- Front and sides of a small flat-roofed dormer on a toy villa's main roof.
- Datum: the point on the dormer's centreline where the undersides of the main roof's slopes meet. Distances are in mm.
- Main roof: 2 thick, front slope falling 50°. Two slots, 7.7 down the slope x 1.9 wide, are centred 25 down the slope and 17 either side of the centreline, cut square to the slope.
- Dormer roof: a level plate, 2 thick, underside 8.5 below the datum, reaching 30.5 forward and 24 to each side. Its slots, 7.7 x 1.9, run front to back, 18 forward and 17 either side.
- Load: a thumb pressing the parts together; nothing rests on it later.
- Few pieces, supplied flat, no glue; dry rooms.
- 100,000 a year.

The front and both cheeks fold from one blank of 2 mm foam board, so a child handles one piece instead of three. A steel-rule die cuts and scores it; the two corner folds have a 2 mm inside radius.

It is 36 mm wide, which puts the middle of each cheek 17 mm from the centreline, over the slots. The front stands 27.5 mm forward, 3 mm behind the edge of the dormer roof. Each cheek is a triangle whose lower edge follows the 50° slope, and the lower ends of the folds slant to meet it.

Each cheek has one 8 mm tab below, square to the slope, and one above, upright. Both are 4.5 mm long and stand 2.5 mm through their panels. Only two tabs hold the dormer to the main roof, so a firm tug takes it off; the pull should be tested.

The part in CadQuery (millimetres):

```python
"""Small dormer wall."""

from math import ceil, cos, radians, sin, tan
import cadquery as cq


def cosd(angle):
    return cos(radians(angle))


def sind(angle):
    return sin(radians(angle))


def tand(angle):
    return tan(radians(angle))


T = 2
SLIT, HINGE, HINGE_PITCH = 0.1, 4, 20  # along the score a knife goes right through, between short hinges
FOLD_R = 2  # a score opens to a V; the machines fold no tighter than this inside radius
CORNER = FOLD_R + T
SMALL_TAB = 8
PROUD = T + 2.5
LEAD_R, EDGE_R = 1.5, 1  # corners of tabs; the cheeks' rear tips take half of EDGE_R
PITCH = 50
SHED_FEET = (25,)
SHED_W = 36
SHED_OUT = 27.5
SHED_TOP = -8.5
SHED_TAB = -18
UP = 0
DOWN = 180


def roof_top(out):
    """Height of the main roof's face over the datum, which is the origin here, so far out from the ridge."""
    return T / cosd(PITCH) - out * tand(PITCH)


def tab(x, y, z, way, length, width):
    """A tab of the cheek, rooted at the place; its lead-in corners lie beyond the slot."""
    plane = cq.Plane(origin=(x, y, z), xDir=(0, cosd(way), sind(way)), normal=(1, 0, 0))
    return (
        cq.Workplane(plane)
        .moveTo(-width / 2, 0)
        .lineTo(-width / 2, length - LEAD_R)
        .tangentArcPoint((LEAD_R, LEAD_R))
        .lineTo(width / 2 - LEAD_R, length)
        .tangentArcPoint((LEAD_R, -LEAD_R))
        .lineTo(width / 2, 0)
        .close()
        .extrude(-T)
    )


def fold(angle, length, foot_rise):
    """A slit fold about the z axis, starting on the x axis; on the way round, its foot slants."""
    count = ceil(length / HINGE_PITCH)
    step = (length - HINGE) / count
    bend = (
        cq.Workplane("XZ")
        .moveTo(FOLD_R, 0)
        .lineTo(CORNER, 0)
        .lineTo(CORNER, length)
        .lineTo(FOLD_R, length)
        .close()
        .revolve(angle, (0, 0, 0), (0, 1, 0))
    )
    for k in range(count):
        slit = (
            cq.Workplane("XY")
            .box(CORNER + T, SLIT, step - HINGE, centered=(False, True, False))
            .translate((0, 0, k * step + HINGE))
            .rotate((0, 0, 0), (0, 0, 1), angle / 2)
        )
        bend = bend.cut(slit)

    sections = []
    for k in range(5):
        c, s = cosd(angle * k / 4), sind(angle * k / 4)
        z = foot_rise * k / 4
        corners = [
            (FOLD_R / 2, z - CORNER),
            (CORNER + T, z - CORNER),
            (CORNER + T, z),
            (FOLD_R / 2, z),
        ]
        sections.append(
            cq.Wire.makePolygon([cq.Vector(r * c, r * s, h) for r, h in corners], close=True)
        )
    return bend.cut(cq.Workplane(obj=cq.Solid.makeLoft(sections)))


width = SHED_W
out = SHED_OUT
top = SHED_TOP
feet = SHED_FEET
top_tab = SHED_TAB

half, start = width / 2 - CORNER, CORNER - out
sill, low = roof_top(out - T), roof_top(-start)

cheek = (
    cq.Workplane("YZ", origin=(width / 2, 0, 0))
    .polyline([(start, low), (start + (top - low) / tand(PITCH), top), (start, top)])
    .close()
    .extrude(-T)
    .edges("|X")
    .edges(">Y")
    .fillet(EDGE_R / 2)
)
for down in feet:
    y = -down * cosd(PITCH) - T * sind(PITCH)
    cheek = cheek.union(tab(width / 2, y, roof_top(-y), PITCH + DOWN, PROUD, SMALL_TAB))
cheek = cheek.union(tab(width / 2, top_tab, top, UP, PROUD, SMALL_TAB))

corner = (
    fold(90, top - sill, low - sill)
    .rotate((0, 0, 0), (0, 0, 1), -90)
    .translate((half, start, sill))
)
side = cheek.union(corner)

front = (
    cq.Workplane("XY")
    .box(2 * half, T, top - sill, centered=(True, False, False))
    .translate((0, -out, sill))
)

result = front.union(side).union(side.mirror("YZ"))
```
